Sugar and a scoop travel in a drawer at the foot of a cotton candy cart's cabinet. You design the box; its front plate is a separate part. Datum: the cabinet's front plane, on the floor that the box slides on, in the middle.

Guides stand 222 mm apart. The opening is 223 mm wide with its upper edge 93 mm up, the ceiling inside is at 95, with two screw heads hanging to 91.7, 25 mm right of the middle, and the back wall is 298 mm behind the datum. The front plate, 298 × 98 × 1 mm stainless, lies against the box's mouth and is joined to it for good. Its finger pull reaches 15 mm into the box, within 50 mm of the middle and from 54 to 82 mm up.

Hold at least 4 l and 20 N. The box must pull right out and be washed. 4,000 are needed each year.

Dry sugar and washing call for stainless, but not for the dearest grade: 430 in 1 mm sheet will do. The box is laser cut as one blank and bent, which needs no die, and its edges are brushed.

It is 220 mm wide and 92 high, which leaves 1 mm at each guide and 1 mm under the opening's edge. At 275 mm deep it stays clear of the back wall. Up to the back's upper edge it holds 218 × 273 × 86 mm, about 5.1 l. The bent corners are open by 1 to 2 mm, so the sugar stays in its bag or a tub.

The mouth needs faces to weld the front plate to. The floor turns up there by 16 mm, and each side turns in by 16 mm as a tab. That leaves 188 mm free between the tabs, ample for the finger pull. The back wall is only 87 mm high, so that it passes under the screw heads.

The model, in CadQuery:

```python
"""Drawer box."""

import cadquery as cq

T = 1  # all panels; they are bent to an inside radius of one thickness
LAP = 16  # spot-welded flanges
DRAWER_W = 220
DRAWER_D = 275
DRAWER_H = 92


def block(x, y, z, origin, corners, radius):
    """A block centred in x, standing on its origin, with the chosen edges rounded."""
    return (
        cq.Workplane("XY", origin=origin)
        .box(x, y, z, centered=(True, False, False))
        .edges(corners)
        .fillet(radius)
    )


half = DRAWER_W / 2

# bottom and sides
length = DRAWER_D - 4 * T
sides = block(DRAWER_W, length, DRAWER_H, (0, 2 * T, 0), "|Y and <Z", 2 * T).cut(
    block(DRAWER_W - 2 * T, length, DRAWER_H, (0, 2 * T, T), "|Y and <Z", T)
)

# bottom and back, with a low flange at the front
width = DRAWER_W - 4 * T
back_h = DRAWER_H - 5
back = (
    block(width, DRAWER_D, back_h, (0, 0, 0), "|X and <Z", 2 * T)
    .cut(block(width, DRAWER_D - 2 * T, back_h, (0, T, T), "|X and <Z", T))
    .cut(
        cq.Workplane("XY", origin=(0, 0, LAP))
        .box(width, 2 * T, DRAWER_H, centered=(True, False, False))
    )
)

# tabs for the front
tab_z = LAP + 2 * T
tab_h = DRAWER_H - tab_z
tab_x = half - LAP / 2
tab = block(LAP, LAP, tab_h, (tab_x, 0, tab_z), "|Z and >X and <Y", 2 * T).cut(
    block(LAP, LAP, tab_h, (tab_x - T, T, tab_z), "|Z and >X and <Y", T)
)

result = sides.union(back).union(tab).union(tab.mirror("YZ"))
```
